This plate is the floor of an 83 kg indoor delivery robot, in a shell 443×530 mm inside; 300 a year. From its middle, in mm, x to each side and y forward, it holds post pilots of 12.8 (128, −86), M5 pivot blocks (107.2 and 148.8, 86 and 134), M4 buffers (128, 15), shell blocks (198, −136 and 166), skirt (195, −108 and 149; 86, −241; 58, 238), battery box (89, −111 and 1), motor driver (65, 113 and 163) and M3 camera feet (48, 212; 27, 227). Through it pass tyres 165×46 (180, 55), axle caps 26×38 (128, 55), each with a 6 mm motor cable leaving inboard, pivot ears 51×28 (128, 110), castors sweeping 101 (128, 194) and 85 (140, −182, under welded steel bridges), the battery box 157×257 (0, −55), a switch bay 148 wide behind −209, a contact holder 128 wide before 245 and, on the left only, the bumper's 3 mm lead (−214, 190); a pivot presses up with 510 N at worst.

Steel bridges are welded to this plate, so it is steel too: S235, 4.76 mm thick, which also gives M4 threads more than six turns. Laser cutting suits an outline with this many openings and needs no tool. Zinc plating follows the welding.

The outline is 434 × 518 mm with corners of 90 mm, a few millimetres inside the shell. Each wheel gets a well 50 mm wide and 172 long, with notches inboard for the axle's cap and the pivot's ears. That leaves a strip 12 mm wide outside the wheel. The castors swivel in round wells of 108 and 92 mm, and the rear ones have side notches for the bridges' feet. The battery's opening leaves 1 mm round its box.

Two jobs need more accuracy than the laser gives. The rear posts' seats are drilled to 13 mm, and the inner screws of each pivot block are countersunk from below, so their cones set the block square.

CAD program (CadQuery, mm):

```python
"""Bottom plate."""

import math
import cadquery as cq

PLATE = 3.04
THICK = 4.76
CLEAR = {3: 3.4, 4: 4.5, 5: 5.5, 6: 6.6, 8: 9, 10: 11}  # clearance holes
WHEEL_D, WHEEL_W, TRACK = 165, 46, 360  # 6.5 inch hub motors
AXLE_Y = 55
CARRIER_X = 128
PIVOT_Y = 110
FRONT_CASTOR_Y, REAR_CASTOR_X, REAR_CASTOR_Y = 190, 140, -182
PIVOT_ARM = PIVOT_Y - AXLE_Y
CARRIER_W = 26
CAP_L = 38
BUSH_FLANGE = 3
END_PLAY = 0.2
BLOCK_W = 50.8
BLOCK_EAR = 28
BLOCK_GAP = CARRIER_W + 2 * (BUSH_FLANGE + END_PLAY)
BLOCK_PITCH = 48
BLOCK_SCREW = 5
BRIDGE_INSIDE = 96
BRIDGE_TAB = 30
FRONT_WELL_D, FRONT_WELL_Y, REAR_WELL_D = 108, 194, 92  # the castors swivel in the bottom plate
BUFFER_Y = 15
BUFFER_STUD = 4
FLOOR_W, FLOOR_L, FLOOR_R, FLOOR_Z = 434, 518, 90, 70
POST_Y = 86
POST_SEAT_D = 13
FLOOR_TOP = FLOOR_Z + THICK
BATTERY_W = 150
BATTERY_L = 250
BATTERY_Y = -55
BATTERY_PLAY = 0.5
BOX_PLAY = 1
BOX_PITCH_X = 178
BOX_PITCH_Y = 112
BOX_HALF_W = BATTERY_W / 2 + BATTERY_PLAY + PLATE
BOX_HALF_L = BATTERY_L / 2 + BATTERY_PLAY + PLATE
DRIVER_Y = 138
DRIVER_PITCH_X = 130
DRIVER_PITCH_Y = 50
LOOSE_HOLE = 5.5  # for the M4 screws of the shell blocks, between their large washers and the flanged inserts in the blocks
BASE_Z1 = 212
CAMERA_YAW, CAMERA_LEAN, CAMERA_FACE = 36, 16, 199  # a facet's turn, lean, and distance from the middle at the base's top
WINDOW_X = 47
WINDOW_Z = 154
CAMERA_BACK = 17
CAMERA_PITCH = 26
CAMERA_FOOT_HOLE = 21
HOLDER_W = 128
FIT = 0.3  # play of a bridge's tabs in their notches
SWITCH_PANEL_Y = -243
PANEL_X = 74
SKIRT_SIDE_SCREWS, SKIRT_END_SCREWS = {-1: (195, 108), 1: (195, 149)}, {-1: (86, 241), 1: (58, 238)}
SHELL_BLOCK_X = 198
SHELL_BLOCK_ROWS = (-136, 166)
BUMPER_LEAD_X = -214
BUMPER_LEAD_Y = 190
SIDES = (-1, 1)


def tan(angle):
    return math.tan(math.radians(angle))


def sin(angle):
    return math.sin(math.radians(angle))


def cos(angle):
    return math.cos(math.radians(angle))


def grid(x, y, middle_y=0):
    """Four places, x and y to each side of the middle."""
    return [(i * x, middle_y + j * y) for j in SIDES for i in SIDES]


def both_sides(half):
    """The corners of a right half, followed by their mirror images."""
    return half + [(-c[0], *c[1:]) for c in reversed(half)]


def rounded_outline(corners):
    """A plate through corners (u, v, radius)."""
    body = cq.Workplane("XY").polyline([(u, v) for u, v, _ in corners]).close().extrude(THICK)
    for u, v, radius in corners:
        body = body.edges(cq.selectors.NearestToPointSelector((u, v, THICK / 2))).fillet(radius)
    return body


def rounded_rectangle(width, length, radius):
    return cq.Workplane("XY").box(width, length, THICK, centered=(True, True, False)).edges("|Z").fillet(radius)


def camera_face(z):
    return CAMERA_FACE + (BASE_Z1 - z) * tan(CAMERA_LEAN)


def leaning(point, yaw, lean):
    """A place on a wall that looks forward, turned toward +x by yaw and leaning back; its x axis is level."""
    return cq.Location(cq.Plane(point, (-cos(yaw), sin(yaw), 0), (sin(yaw) * cos(lean), cos(yaw) * cos(lean), sin(lean))))


def position(place):
    return place.toTuple()[0]


WINDOW_Y = (camera_face(WINDOW_Z) - WINDOW_X * sin(CAMERA_YAW)) / cos(CAMERA_YAW)
WINDOWS = [leaning((side * WINDOW_X, WINDOW_Y, WINDOW_Z), side * CAMERA_YAW, CAMERA_LEAN) for side in SIDES]
SHELL_BLOCKS = [(side * SHELL_BLOCK_X, y) for y in SHELL_BLOCK_ROWS for side in SIDES]
SKIRT_HOLES = [(side * x, end * y) for screws_at in (SKIRT_SIDE_SCREWS, SKIRT_END_SCREWS) for end, (x, y) in screws_at.items() for side in SIDES]
POSTS = grid(CARRIER_X, POST_Y)  # the front ones stand on the pivot blocks
REAR_CASTORS, FRONT_CASTORS = [(side * REAR_CASTOR_X, REAR_CASTOR_Y) for side in SIDES], [(side * CARRIER_X, FRONT_CASTOR_Y) for side in SIDES]
BOX_HOLES = grid(BOX_PITCH_X / 2, BOX_PITCH_Y / 2, BATTERY_Y)
DRIVER_HOLES = grid(DRIVER_PITCH_X / 2, DRIVER_PITCH_Y / 2, DRIVER_Y)
BLOCK_THREADS = grid((BLOCK_W + BLOCK_GAP) / 4, BLOCK_PITCH / 2)
BLOCK_HOLES, CHEEK_HOLES = [grid(CARRIER_X + side * BLOCK_THREADS[1][0], BLOCK_PITCH / 2, PIVOT_Y) for side in SIDES]  # inner and outer cheeks
BUFFERS = [(side * CARRIER_X, BUFFER_Y) for side in SIDES]
CAMERAS = [place * cq.Location((0, 0, -CAMERA_BACK)) for place in WINDOWS]  # the cameras' backs
CAMERA_RISE = (position(CAMERAS[0])[2] - FLOOR_TOP) / cos(CAMERA_LEAN)
CAMERA_BRACKETS = [cq.Location(position(place * cq.Location((0, -CAMERA_RISE, 0))), (0, 0, 1), -side * CAMERA_YAW) for place, side in zip(CAMERAS, SIDES)]
CAMERA_FOOT_HOLES = [position(place * cq.Location((side * CAMERA_PITCH / 2, -CAMERA_FOOT_HOLE, 0)))[:2] for place in CAMERA_BRACKETS for side in SIDES]
COUNTERSINK_D = 11.2  # ISO 10642 M5

wheel_x, cap_x, ear_x = (TRACK - WHEEL_W) / 2 - 2, CARRIER_X - CARRIER_W / 2 - 3, CARRIER_X - BLOCK_W / 2 - 1
wheel_y, cap_y, ear_y = WHEEL_D / 2 + 3.5, CAP_L / 2 + 3, BLOCK_EAR / 2 + 2
cap_notch = [(cap_x - 12, 8, 3), (cap_x, 8, 3), (cap_x, cap_y, 3), (wheel_x, cap_y, 3)]
ear_notch = [(wheel_x, PIVOT_ARM - ear_y, 3), (ear_x, PIVOT_ARM - ear_y, 2), (ear_x, PIVOT_ARM + ear_y, 2), (wheel_x, PIVOT_ARM + ear_y, 3)]
well = [(TRACK - wheel_x, -wheel_y, 8), (wheel_x, -wheel_y, 8), *[(x, -y, r) for x, y, r in reversed(cap_notch)], *cap_notch, *ear_notch, (wheel_x, wheel_y, 8), (TRACK - wheel_x, wheel_y, 8)]
rear_notch, front_notch = PANEL_X + 3, HOLDER_W / 2 + 4

plate = rounded_outline(both_sides([(rear_notch, SWITCH_PANEL_Y + 34, 5), (rear_notch, -FLOOR_L / 2, 3), (FLOOR_W / 2, -FLOOR_L / 2, FLOOR_R), (FLOOR_W / 2, FLOOR_L / 2, FLOOR_R),
                                    (front_notch, FLOOR_L / 2, 3), (front_notch, FLOOR_L / 2 - 14, 5)]))
for side in SIDES:  # a wheel comes up through each well, and a pivot hangs down through it
    plate = plate.cut(rounded_outline([(side * x, y, r) for x, y, r in well]).translate((0, AXLE_Y, 0)))
plate = plate.cut(rounded_rectangle(16, 12, 4).translate((BUMPER_LEAD_X, BUMPER_LEAD_Y, 0)))  # for the bumper's lead
plate = plate.cut(rounded_rectangle(2 * (BOX_HALF_W + BOX_PLAY), 2 * (BOX_HALF_L + BOX_PLAY), 3).translate((0, BATTERY_Y, 0)))  # battery, motor driver and cameras come out here
plate = plate.pushPoints([(x, FRONT_WELL_Y) for x, _ in FRONT_CASTORS]).circle(FRONT_WELL_D / 2).cutBlind(THICK)
plate = plate.pushPoints(REAR_CASTORS).circle(REAR_WELL_D / 2).cutBlind(THICK)
plate = plate.pushPoints(REAR_CASTORS).rect(BRIDGE_INSIDE + 2 * THICK + FIT, BRIDGE_TAB + FIT).cutBlind(THICK)  # for a bridge's tabs
for places, d in ((POSTS[:2], POST_SEAT_D), (BUFFERS, BUFFER_STUD), (CHEEK_HOLES, CLEAR[BLOCK_SCREW]), (SHELL_BLOCKS, LOOSE_HOLE), (DRIVER_HOLES, CLEAR[4]), (CAMERA_FOOT_HOLES, CLEAR[3]), (SKIRT_HOLES + BOX_HOLES, 4)):
    plate = plate.pushPoints(places).circle(d / 2).cutBlind(THICK)

underside = cq.Workplane(cq.Plane((0, 0, 0), (1, 0, 0), (0, 0, -1)))  # its y axis points to the rear
plate = (
    plate.copyWorkplane(underside)
    .pushPoints([(x, -y) for x, y in BLOCK_HOLES])  # the cones of the screws set the pivots square
    .cskHole(CLEAR[BLOCK_SCREW], COUNTERSINK_D, 90)
)

result = plate
```
